Dust must be kept from a servo motor's front bearing without any drag on its 8 mm shaft, which turns at up to 4,000 rpm between -40 and 70 °C. Measured inward from the front of the aluminium pilot, the ring has a recess 20 mm across and 1.5 deep, then a hole of 12.7 mm, opening to 12.8, through a floor that ends at 3.2 mm; behind it lie a wave spring with a 16.4 mm bore and, at 4.8 mm, the bearing's turning inner ring. It is pushed in from the front and must stay there in the cold, and 12,000 are needed a year.

A lip that touched the shaft would drag, so this one stops just short. It is moulded at 8.8 mm and closes to about 8.4 when the ring is pressed in, which leaves 0.2 mm a side. It is 0.6 mm thick. At 70 °C the silicone grows by about 0.3 mm across the rim, and the recess turns that growth inward: the lip closes to about 8.2 mm, which leaves 0.1 mm a side. That still clears, but with little over for the mould's tolerance, so the first rings must be tried in the pilot at 70 °C, and the lip moulded wider if any touches the shaft.

The rim is 20.4 mm for a 20 mm recess and lies flush. Silicone stays soft at -40 °C, but shrinks by roughly 0.37 mm across that rim, which takes nearly all the grip. So a 12 mm neck goes on through the hole and ends in a 13.8 mm bead that catches behind the floor.

The bead's end is sloped over 0.6 mm so that it pushes through, and it stops at 4 mm, 0.8 mm short of the turning ring and well inside the spring. The ring is pressed in a mould that parts at its outer face; the bead is soft enough to strip out.

CAD program (CadQuery, mm):

```python
"""Dust ring. It lies flush in the pilot; its lip runs just clear of the shaft, and its bead holds it when the cold shrinks its rim."""

import cadquery as cq

LEAD_IN = 0.3
PILOT_H = 2
CAP_FLOOR = 1.2
DUST_RING_D, DUST_RING_MOUTH = 20, 10
DUST_RING_T, DUST_LIP_T, DUST_LIP_D, DUST_RING_GRIP = 1.5, 0.6, 8.8, 0.4  # the lip closes to 8.4 when the ring is pressed in
DUST_NECK_D, DUST_BEAD_D, DUST_BEAD_LAND, DUST_BEAD_LEAD_IN = 12, 13.8, 0.2, 0.6  # the bead snaps in behind the cap's floor


def revolved(profile):
    """A ring through points (radius, z)."""
    return cq.Workplane("XZ").polyline(profile).close().revolve(360, (0, 0, 0), (0, 1, 0))


r, mouth, lip, step = (DUST_RING_D + DUST_RING_GRIP) / 2, DUST_RING_MOUTH / 2, DUST_LIP_D / 2, DUST_RING_T - DUST_LIP_T
neck, bead, catch = DUST_NECK_D / 2, DUST_BEAD_D / 2, PILOT_H + CAP_FLOOR
end = catch + DUST_BEAD_LAND + DUST_BEAD_LEAD_IN
collar = [(neck, DUST_RING_T), (neck, catch), (bead, catch), (bead, catch + DUST_BEAD_LAND), (bead - DUST_BEAD_LEAD_IN, end), (mouth, end), (mouth, DUST_RING_T)]

result = revolved([(mouth, 0), (r, 0), (r, DUST_RING_T - LEAD_IN), (r - LEAD_IN, DUST_RING_T), *collar, (lip, DUST_RING_T), (lip, step), (mouth, step)])
```
